Two 626 ball bearings sit side by side on a thruster's 6 mm stainless shaft, with a gap of 6 mm between them. The outer rings are kept apart by a sleeve with a 16 mm bore. Design the matching piece for the inner rings.

It turns with the shaft at 3,300 rpm and passes axial load from one inner ring to the other: 21 N of propeller thrust plus 14 N from water pressure. It may touch the inner rings only; their shoulders are 10.2 mm across. The space is dry and greased, but a worn shaft seal could let some water in. Quantity: 80 a year.

A plain ring does this, drilled and parted from stainless bar and faced to length. I choose the shaft's own kind of steel, so that leaked water does not corrode the ring against the shaft, as it would an aluminium one.

The length is 6 mm and is the size that matters, since it must match the sleeve between the outer rings. The 6.1 mm bore slides over the shaft. The outside is 9 mm: inside the 10.2 mm shoulders, so it cannot rub on a seal or an outer ring, and 3.5 mm clear of the sleeve all round.

With 0.2 mm chamfers outside, each end face still has 29 mm². The 35 N load presses it with 1.2 MPa, so the faces will stay flat.

The model, in build123d:

```python
"""Inner spacer."""

from dataclasses import dataclass
from build123d import *

SLIP = 0.1
SHAFT_D = 6
SPACER_L = 6


@dataclass
class Turned:
    """A round piece: outside and inside as (diameter, z) with z rising, a third number being the radius of an arc to that point; grooves and inner recesses as (root diameter, z, width)."""

    outside: list
    inside: list = ()
    grooves: list = ()
    recesses: list = ()
    threads: list = ()

    def section(self):
        low, high = self.outside[0][1], self.outside[-1][1]
        points = [*self.outside, *reversed(self.inside or [(0, low), (0, high)]), self.outside[0]]
        with BuildSketch(Plane.XZ) as half:
            with BuildLine():
                for (d0, z0, *_), (d1, z1, *radius) in zip(points, points[1:]):
                    if radius:
                        RadiusArc((d0 / 2, z0), (d1 / 2, z1), -radius[0])
                    elif (d0, z0) != (d1, z1):
                        Line((d0 / 2, z0), (d1 / 2, z1))
            make_face()
            for cuts, side in ((self.grooves, Align.MIN), (self.recesses, Align.MAX)):
                for d, z, width in cuts:
                    with Locations((d / 2, z)):
                        Rectangle(2, width, align=(side, Align.MIN), mode=Mode.SUBTRACT)
        return half.sketch


def lower_end(d, z, size=0.5):
    """The chamfered end with which an outside starts; with a negative size, the mouth of a bore."""
    return [(d - 2 * size, z), (d, z + abs(size))]


def upper_end(d, z, size=0.5):
    return [(d, z - abs(size)), (d - 2 * size, z)]


INNER_SPACER = Turned(outside=[*lower_end(9, 0, 0.2), *upper_end(9, SPACER_L, 0.2)], inside=[(SHAFT_D + SLIP, 0), (SHAFT_D + SLIP, SPACER_L)])
outline = INNER_SPACER

with BuildPart() as piece:
    revolve(outline.section(), Axis.Z)

result = piece.part
```
